Behind this piece hangs the aileron. It closes the back of a cargo drone's outer wing and holds the aileron's three hinge brackets.

Measure S along the hinge line from the aileron's inner end. The rear face stands 15 mm ahead of the hinge line. At the ends it meets two ribs, at about S -23 and S 1039. The skins' inner faces lie about 15 mm above the hinge line and 13 mm below it, slightly curved.

The brackets are 6 wide and 9 high, centred on the hinge line's height at S 12, 500 and 988. They come through from the front, up to shoulders.

A pushrod acts on the aileron at S 230 with up to 310 N, forward or aft. The inner bracket takes about 170 N of it. Rain reaches the rear face through the aileron's gap. Forty-eight a year, two in each aircraft.

Hinge brackets must stand in one line over a metre, and the edges must follow two curved skins. Both come out of one laser cut in a flat sheet, so I use 4 mm birch plywood. It is painted, since the rear face gets wet.

The strip is about 1,060 long and 28 high. Its edges follow the lower of the skin's heights at its two faces, because a square-cut edge would otherwise stand proud. That leaves 0.1 mm for glue at the tighter face. The upper skin falls aft by about 1 in 4, so along the top edge the gap opens to about 1.1 mm at the front face. Thickened epoxy must fill it.

Three slots of 6.2 x 9.2 take the brackets with 0.1 mm of glue a side. An aft pull brings the brackets' shoulders onto the wood. A forward push of 170 N goes through the glue round the slot: 2 x (6.2 + 9.2) x 4 = 123 mm², or 1.4 MPa. At least 8 mm of wood remains above and below each slot.

There are no lightening holes, since the spar also keeps rain out of the wing.

The model, in CadQuery:

```python
"""Wing rear spar. X is S, Y is up from the hinge line, and Z runs through the plywood from its middle, 17 ahead of the hinge line."""

import math
import cadquery as cq

BOND = 0.1  # glue line
THIN_PLY = 4
ROOT_X = 436
ROOT_CHORD = 880
WING_FOIL = (((0, 0), (0, 5.5), (12, 14), (42, 17), (66, 8.8), (100, 0)), ((0, 0), (0, -3.6), (8, -6), (30, -1.6), (66, -0.5), (100, 0)))

HALF_SPAN = 2500
ROOT_GAP = 1.5
WING_SPAN = HALF_SPAN - ROOT_X - ROOT_GAP
TIP_CHORD = 355
SWEEP = 735  # how far the tip's leading edge lies aft of the root's
WALLS = (1.8, 1.1)  # upper and lower skin
RIBS = (1.5, 185, 360, 805, 1000, 1400, 1740, WING_SPAN - 2)  # X of each rib's middle
FLAP = 1000  # length of the control surface
FLAP_END = 2018  # X at which its hinge line ends
HINGES = (12, 500, 988)  # along the control surface, from its inner end
FLAP_CHORD = 88
REAR_SPAR = 15
BRACKET = (9, 6)


def bezier(points, t):
    while len(points) > 1:
        points = [[u + (v - u) * t for u, v in zip(a, b)] for a, b in zip(points, points[1:])]
    return points[0]


def blunt(wall):
    """Half the thickness of a trailing edge."""
    return 1.04 * wall + BOND


def lead(x):
    return SWEEP * x / WING_SPAN


def chord(x):
    return ROOT_CHORD + (TIP_CHORD - ROOT_CHORD) * x / WING_SPAN


def foil_point(x, t, side, inset=0.0):
    """Y and Z of the upper (side 1) or lower (-1) surface at X = x, t from 0 to 1 along its curve.
    inset moves it inward, square to the surface."""

    def at(x, t):
        u, h = bezier(WING_FOIL[side < 0], t)
        return lead(x) + chord(x) * u / 100, chord(x) * abs(h) / 100 + blunt(WALLS[side < 0]) * u / 100

    (y, z), (y1, z1), (y2, z2) = at(x, t), at(x, t + 1e-6), at(x + 1, t)
    length = math.hypot(y1 - y, z1 - z)
    ny, nz = (z - z1) / length, (y1 - y) / length
    lean = ny * (y2 - y) + nz * (z2 - z)
    depth = inset * math.hypot(1, lean)
    return y - ny * depth, side * (z - nz * depth)


def foil_t(x, y, side, inset=0.0):
    """Where along its curve the surface passes Y = y."""
    lo, hi = 0, 1
    for _ in range(30):
        t = (lo + hi) / 2
        lo, hi = (t, hi) if foil_point(x, t, side, inset)[0] < y else (lo, t)
    return t


def foil_z(x, y, side, inset=0.0):
    return foil_point(x, foil_t(x, y, side, inset), side, inset)[1]


def hinge():
    """The hinge plane starts at the control surface's inner end: X aft, Y up, Z outboard along the hinge line."""
    along = cq.Vector(WING_SPAN, SWEEP + TIP_CHORD - ROOT_CHORD, 0).normalized()
    aft = cq.Vector(-along.y, along.x, 0)
    end = cq.Vector(FLAP_END, lead(FLAP_END) + chord(FLAP_END) - FLAP_CHORD / along.x, 0)
    middle = end - along * (FLAP / 2)
    high = round((foil_z(middle.x, middle.y, 1) + foil_z(middle.x, middle.y, -1)) / 2, 1)
    return cq.Plane(end - along * FLAP + cq.Vector(0, 0, high), aft, along)


def inner_z(x, y, side):
    return foil_z(x, y, side, WALLS[side < 0] + BOND)


h = hinge()


def hinge_s(x, a):
    """How far along the hinge line the place a behind it reaches X = x."""
    return (x - h.toWorldCoords((a, 0, 0)).x) / h.zDir.x


def height(s, side):
    """Y of the spar's edge, clear of the skin at both faces of the plywood."""
    places = [h.toWorldCoords((a, 0, s)) for a in (-REAR_SPAR, -REAR_SPAR - THIN_PLY)]
    return side * min(side * inner_z(p.x, p.y, side) for p in places) - h.origin.z


rib_before_flap = max(x for x in RIBS if x < h.origin.x)
start = hinge_s(rib_before_flap + THIN_PLY / 2 + BOND, -REAR_SPAR)
end = hinge_s(RIBS[-1] - THIN_PLY / 2 - BOND, -REAR_SPAR - THIN_PLY)
stations = [start + (end - start) * k / 8 for k in range(9)]
lower = [(s, height(s, -1)) for s in stations]
upper = [(s, height(s, 1)) for s in stations]
steps = list(range(len(stations)))

result = (
    cq.Workplane("XY")
    .spline(lower, parameters=steps)
    .lineTo(*upper[-1])
    .spline(upper[::-1], parameters=steps)
    .close()
    .extrude(THIN_PLY / 2, both=True)
)

# hinge bracket slots
slots = (
    cq.Workplane("XY")
    .pushPoints([(s, 0) for s in HINGES])
    .rect(BRACKET[1] + 2 * BOND, BRACKET[0] + 2 * BOND)
    .extrude(THIN_PLY, both=True)
)
result = result.cut(slots)
```
